When a hot aluminium motor housing is shrunk over its stator, something must set how deep the 58 kg stator goes. This part is that stop, and it stays in the motor. From the housing's lower end, an end plate's spigot reaches in 8 mm and offers a face from 250 to 260 mm diameter; the stator's laminated stack has to begin at 50 mm. The housing's bore is 259.65 mm. The stator's winding head, 238 mm across, fills the space inside and mustn't be touched. In use everything here runs up to 90 K warmer than the room. 360 a year are needed.

The load is only the stator's weight, about 570 N, spread over a ring more than 3 mm wide. That is well under 1 N/mm², so strength doesn't choose the material. I take 6061 aluminium because it grows with the housing, and its fit stays the same hot or cold.

The length of 42 mm does the work: it fills the space from spigot to stack. The outside is 259.25 mm, 0.2 mm clear all round, so the ring drops in by hand. The bore is 249 mm, which keeps 5.5 mm of air to the winding and leaves a wall of 5.1 mm that stands on the spigot's face.

It is turned from tube, which wastes little, with both faces square to the bore. Edges are broken by 1 mm so that they can't scrape the housing.

The model, in build123d:

```python
"""Stator ring. z = 0 is its lower face, on the spigot, 8 mm inside the housing's lower end; the _AT stations count from a joint below the motor."""

from collections import namedtuple
from math import sqrt
from build123d import *

EDGE = 1
Turned = namedtuple("Turned", "outside inside grooves threads", defaults=((), (), ()))


def steps(z, *lengths):
    """The corners of a stepped profile that starts at z; each step is (diameter, where it ends)."""
    corners = []
    for d, end in lengths:
        corners += [(d, z), (d, end)]
        z = end
    return corners


def ring(bore, outside, width):
    return Turned(steps(0, (outside, width)), steps(0, (bore, width)))


REAR_PLATE_AT = 175
REAR_PLATE_T = 75
MOTOR_AT = REAR_PLATE_AT + REAR_PLATE_T
SPIGOT_H = 8
STATOR_AT = 300
STATOR_D = 260
WINDING_D = 238
STATOR_SHRINK = 0.35  # the housing goes on at 150 C, and keeps 0.09 of its grip when the motor is 90 K warm
MOTOR_BORE = STATOR_D - STATOR_SHRINK
STATOR_RING_L = STATOR_AT - MOTOR_AT - SPIGOT_H
STATOR_RING = ring(WINDING_D + 11, MOTOR_BORE - 0.4, STATOR_RING_L)  # the stator's shoulder


def broken(piece):
    """Outside and inside of a turned piece with their corners broken: (diameter, z, radius of the arc that ends there)."""
    inside = list(piece.inside) or [(0, piece.outside[0][1]), (0, piece.outside[-1][1])]
    loop = [*piece.outside, *inside[::-1]]
    points = [Vector(c[0] / 2, c[1]) for c in loop]
    sides = ([], [])
    for k, (corner, here) in enumerate(zip(loop, points)):
        back, on = points[k - 1] - here, points[(k + 1) % len(points)] - here
        square = here.X > 0 and on.cross(back).Z > 0.99 * back.length * on.length
        radius = corner[3] if len(corner) > 3 else 0
        size = abs(radius) or (corner[2] if len(corner) > 2 else min(EDGE, back.length / 3, on.length / 3) * square)
        ends = [here + back.normalized() * size, here + on.normalized() * size] if size else [here]
        sides[k >= len(piece.outside)].extend((2 * p.X, p.Y, radius * i) for i, p in enumerate(ends))
    return sides[0], sides[1][::-1]


def half_section(piece):
    """The sketch that is revolved for a turned piece, grooves included."""
    outside, inside = broken(piece)
    loop = [(Vector(d / 2, z), r) for d, z, r in outside + inside[::-1]]
    edges = []
    for (a, _), (b, r) in zip(loop[-1:] + loop, loop):
        bulge = (b - a).cross(Vector(0, 0, 1)).normalized() * r * (1 - sqrt(0.5))
        edges.append(Edge.make_three_point_arc(a, (a + b) / 2 + bulge, b) if r else Edge.make_line(a, b))
    face = Face(Wire(edges))
    for d, low, high in piece.grooves:
        reach = 400 if is_outside(piece, (d, low, high)) else -1
        face = face.cut(Face(Wire.make_polygon([(d / 2, low), (reach, low), (reach, high), (d / 2, high)]))).faces()[0]
    return Plane.XZ * face


def is_outside(piece, groove):
    """Whether a groove lies nearer to the piece's outside than to its bore."""
    d, z = groove[0], (groove[1] + groove[2]) / 2
    at = lambda side: next((a[0] for a, b in zip(side, side[1:]) if a[1] <= z < b[1]), 0)
    return at(piece.outside) - d < d - at(piece.inside)


piece = STATOR_RING

with BuildPart() as part:
    revolve(half_section(piece), Axis.Z)

result = part.part
```
